Cover for the end of an air cylinder; each actuator has two, so 4,000 are needed a year.

- Datum: centre of the cylinder's end face, z outwards.
- The cylinder's bore is 100 mm, opened to 101.4 mm at the mouth. Round it lies a flat end face, with 114 mm of barrel inside a section 120 mm wide and 136 mm high.
- Four M6 threads in that face at (±42, 46) and (±46, -51).
- A rubber plug at (-35, -47), or at (35, -47) on the other end, closes a 5 mm air passage flush with the face; the cap must keep it in.
- The piston's 76 mm boss comes 3 mm past the face at full stroke.
- Air at up to 8 bar, 0 to 50 °C, outdoors.
- The joint must be airtight and come apart for service.

At 4,000 a year a pressure die casting in A380 pays back its tool in shape: thin walls, cored corners and undersized screw holes come straight from the die.

A groove in the joint face, 2 mm deep on a mean diameter of 104.5 mm, holds a 102 x 2.5 mm O-ring outside the cylinder's mouth. Air then pushes with 0.8 × π/4 × 104.5² = 6.9 kN, or 1.7 kN on each M6 screw: 85 MPa.

The flange follows the cylinder's section, so it also covers the passage plug. It is 14 mm high at the screws. Pockets core its corners down to 4.5 mm and leave 12 mm bosses, which avoids thick, porous metal.

The middle is a hollow dome, 41 mm high, with 4 mm side walls and a 5 mm end. Its room is far deeper than the 3 mm that the piston needs. Draft runs outwards everywhere. Joint face, groove and screw holes are machined, and the outside is powder coated.

CAD program (CadQuery, mm):

```python
"""End cap."""

from math import atan2, cos, degrees, radians, sin, tan
import cadquery as cq

SIDES = (-1, 1)
CYL_D = 100
CYL_H = 136
BARREL_R = 57
SHOULDER_Y = 52
NAMUR_Y = 60
NAMUR_Z = -38
CAP_SCREWS = [(s * y, z) for y, z in ((42, 46), (46, -51)) for s in SIDES]
CAP_T, CAP_STEP, CAP_L, DOME_D, CAP_WALL, CAP_SEAL = 14, 7, 41, (102, 92), 4, (102, 2.5)


def polar(r, angle):
    return r * cos(radians(angle)), r * sin(radians(angle))


def turned(outline):
    """An outline of (radius, place along the axis), revolved."""
    return cq.Workplane("XZ").polyline(outline).close().revolve(360, (0, 0, 0), (0, 1, 0))


def cylinder_plan(pads=True):
    """The cylinder's outline across z; without its pads, that of the cap's outer step."""
    h, low = CYL_H / 2, NAMUR_Z - 22
    side = NAMUR_Y if pads else SHOULDER_Y + 1
    half = [(24, 59), (SHOULDER_Y, 54), (SHOULDER_Y, NAMUR_Z + 24), (side, NAMUR_Z + 21), (side, low), (38, low - 1)]
    points = [(-y, z) for y, z in half] + half[::-1]
    plan = (
        cq.Sketch()
        .polygon(points + points[:1])
        .vertices(">>Y[-2] or <<Y[-2]")
        .fillet(3)
        .reset()
        .circle(BARREL_R)
    )
    if pads:
        plan = plan.push([(0, h - 10)]).rect(46, 20).reset()
        plan = plan.push([(0, 10 - h)]).rect(74, 20).reset()
    plan = plan.clean()
    if pads:
        plan = plan.vertices(">Y or <Y").fillet(1.5).reset()
    return plan


def cap_casting():
    root, tip = DOME_D
    cap = cq.Workplane("XY").placeSketch(cylinder_plan()).extrude(CAP_STEP, taper=2)
    step = (
        cq.Workplane("XY")
        .add(cylinder_plan(False).wires().val())
        .toPending()
        .offset2D(-0.5, "intersection")
        .extrude(CAP_T - CAP_STEP, taper=2)
        .translate((0, 0, CAP_STEP))
    )
    dome = turned([(0, CAP_T), (root / 2, CAP_T), (tip / 2, CAP_L), (0, CAP_L)]).edges(">Z").fillet(2.5)

    # raised bands down the dome's sides
    top = 18 - CAP_L / tan(radians(84))
    sides = (
        cq.Workplane("YZ")
        .polyline([(-18, CAP_T), (18, CAP_T), (top, CAP_T + CAP_L), (-top, CAP_T + CAP_L)])
        .close()
        .extrude(root, both=True)
    )
    bands = (
        turned([(0, CAP_T), (root / 2 + 2, CAP_T), (tip / 2 + 2, CAP_L - 0.5), (0, CAP_L - 0.5)])
        .edges(">Z")
        .fillet(2.5)
        .intersect(sides)
    )
    cap = cap.union(step).union(dome).union(bands)

    # cored corners
    half = [(48.5, -57), (48.5, 51), (24, 55.5)]
    points = half + [(-x, y) for x, y in reversed(half)]
    pockets = cq.Sketch().polygon(points + points[:1]).circle(root / 2 + 0.5, mode="s")
    for x, y in CAP_SCREWS:
        a = degrees(atan2(y, x))
        pockets = pockets.polygon([(0, 0), polar(root, a - 4), polar(root, a + 4), (0, 0)], mode="s")
    pockets = pockets.vertices().fillet(1.5).reset()
    cap = cap.cut(cq.Workplane("XY", origin=(0, 0, CAP_T)).placeSketch(pockets).extrude(4.5 - CAP_T, taper=3))

    bosses = cq.Workplane("XY", origin=(0, 0, 4)).pushPoints(CAP_SCREWS).circle(6).extrude(CAP_T - 4, taper=3)
    room = [
        (0, -1),
        (CYL_D / 2 - 1.5, -1),
        (root / 2 - CAP_WALL, CAP_T),
        (tip / 2 - CAP_WALL + 0.5, CAP_L - CAP_WALL - 1),
        (0, CAP_L - CAP_WALL - 1),
    ]
    return cap.union(bosses).cut(turned(room).edges(">Z").fillet(3))


CAP_GROOVE = (CAP_SEAL[0] + CAP_SEAL[1], 3.4, 0.8 * CAP_SEAL[1])  # mean diameter, width, depth

d, width, depth = CAP_GROOVE
groove = cq.Workplane("XY").circle((d + width) / 2).circle((d - width) / 2).extrude(depth)
screw_holes = cq.Workplane("XY").pushPoints(CAP_SCREWS).circle(3.3).extrude(CAP_T)

result = cap_casting().cut(groove).cut(screw_holes)
```
